Two joints of a laboratory arm each need a pin, so 10,000 a year. Measured from the joint's centre plane, the pin enters a glass-filled plastic link through a boss whose face is at 12 mm; the boss has a 4.5 mm bore down to 7 mm. It then crosses a fork 13 mm wide, with two blades bored 4.00 mm that turn on it, and ends in a blind 4.00 mm bore in the link's other cheek, whose floor is at 9 mm on the far side. It must stay fixed in the link, run in the fork with about 0.03 mm of play, and come out for repair. The joint carries about 100 N, and salt solution can reach it.

At 10,000 a year a headed pin wastes far less than a turned one. I choose stainless 304, which heads well and stands salt splashes.

The shank is 20.6 mm long and is ground to 3.97 mm for the 0.03 mm of play. From the boss's face to the floor of the blind bore is 12 + 9 = 21 mm. A shank of that full length would leave no room at the tip: with ordinary tolerances it could strike the floor before the head seats. At 20.6 mm it leaves 0.4 mm there. Shared between both sides, 100 N gives 50 / 12.4 = 4 MPa of shear, so 4 mm is ample; the diameter serves the plastic that bears on it.

Under the head a rolled knurl, 4.6 mm across and 4.5 mm long, bites 0.05 mm a side into the 4.5 mm bore and stops the pin turning in the link. The ground shank passes that bore freely, so pressing in doesn't scrape the running fit. The head, 7 x 1.5 mm, sets the depth and gives a tool an edge to draw the pin by. A 0.3 mm chamfer leads the tip through the fork.

The model, in build123d:

```python
"""Pivot pin. z = 0 is the boss's face, 12 mm from the joint's centre plane; the shank runs toward -z."""

from build123d import *

PIN = 4
PLAY = 0.03
PIN_LENGTH = 20.6  # the blind bore's floor is at 21, so that the head seats first
PIN_HEAD = (7, 1.5)
PIN_KNURL = (4.6, 4.5)


def prism(plan, z0, z1, spots=((0, 0),), taper=0, mode=Mode.ADD):
    """A sketch at z0, extruded to z1, narrowed by the draft angle and copied to each spot."""
    with BuildPart() as block:
        extrude(plan, z1 - z0)
        if taper:
            draft([face for face in block.faces() if abs(face.normal_at().Z) < 0.5], Plane.XY, taper if z1 > z0 else -taper)
    with Locations(*[(x, y, z0) for x, y in spots]):
        add(block.part, mode=mode)


def disc(d, z0, z1, *args, **more):
    """Round bosses or holes."""
    with BuildSketch() as plan:
        Circle(d / 2)
    prism(plan.sketch, z0, z1, *args, **more)


def wire(*steps):
    """Round lengths (diameter, from, to) in line."""
    with BuildPart() as part:
        for d, z0, z1 in steps:
            disc(d, z0, z1)
    return part.part


with BuildPart() as pin:  # its knurl bites into the link's boss; its head sets its depth, and draws it out for repair
    add(wire((PIN_HEAD[0], 0, PIN_HEAD[1]), (PIN_KNURL[0], 0, -PIN_KNURL[1]), (PIN - PLAY, 0, -PIN_LENGTH)))
    chamfer(pin.edges().sort_by(Axis.Z)[0], 0.3)

result = pin.part
```
